- Cover for the service opening in the back of an indoor vehicle. It comes off for fuses and battery.
- Opening: 304 x 252 mm in a flat, painted steel panel. Datum is its centre.
- Six M5 threads stand in the panel at x ±162 mm, heights -80, 0 and +80 mm.
- Room on the panel: other fittings and the panel's edges begin at x ±176 mm, 140 mm below the centre and 143 mm above it.
- The panel is rolled and welded, so its holes may be a few tenths of a millimetre out of place.
- Load: none beyond handling; one person lifts it off.
- Dust and a little splashing.
- Number needed: 150 a year.

A flat plate laid over the opening needs no fit at its edge, which suits a panel that scatters by a few tenths. I cut it by laser from 1.5 mm DC01; it needs no bend, weighs about 1.1 kg and takes the panel's paint.

It measures 344 x 276 mm. At the sides it laps 20 mm, which puts the screws in the middle of the lap. Above and below, 12 mm is enough to cover the edge and stays clear of the panel's own edges. The corners are rounded to 8 mm for the hands that lift it.

Six 7 mm holes give each M5 screw 1 mm of play all round, while a button head 9.5 mm across still covers the hole. There is no seal, so the lap keeps out drips and most dust but not a jet.

The model, in FreeCAD:

```python
"""Hatch. Comes off for fuses, switchgear, battery and wheel drives.
The plate is drawn lying flat: the origin is the opening's centre on the panel's face, y points up the panel and z out of it.
HATCH_SCREWS_Z counts from the ground, 170 mm below that centre."""

import FreeCAD as App
import Part
from FreeCAD import Vector

SHEET = 1.5  # the plate's thickness
FLOOR_Z, FLOOR_T = 34, 10
FLOOR_TOP = FLOOR_Z + FLOOR_T
HATCH_HOLE, HATCH_LAP, HATCH_SCREWS_Z = (304, 252), (20, 12), (90, 170, 250)  # in the back


def block(width, length, height, corner):
    box = Part.makeBox(width, length, height, Vector(-width / 2, -length / 2, 0))
    uprights = [e for e in box.Edges if e.BoundBox.ZLength > height / 2]
    return box.makeFillet(corner, uprights)


HATCH_Z = FLOOR_TOP + HATCH_HOLE[1] / 2
HATCH_SCREWS = [Vector(s * (HATCH_HOLE[0] + HATCH_LAP[0]) / 2, z - HATCH_Z, 0) for s in (-1, 1) for z in HATCH_SCREWS_Z]

part = block(HATCH_HOLE[0] + 2 * HATCH_LAP[0], HATCH_HOLE[1] + 2 * HATCH_LAP[1], SHEET, 8)
part = part.cut([Part.makeCylinder(3.5, SHEET, at) for at in HATCH_SCREWS])

result = part
Part.show(result)
```
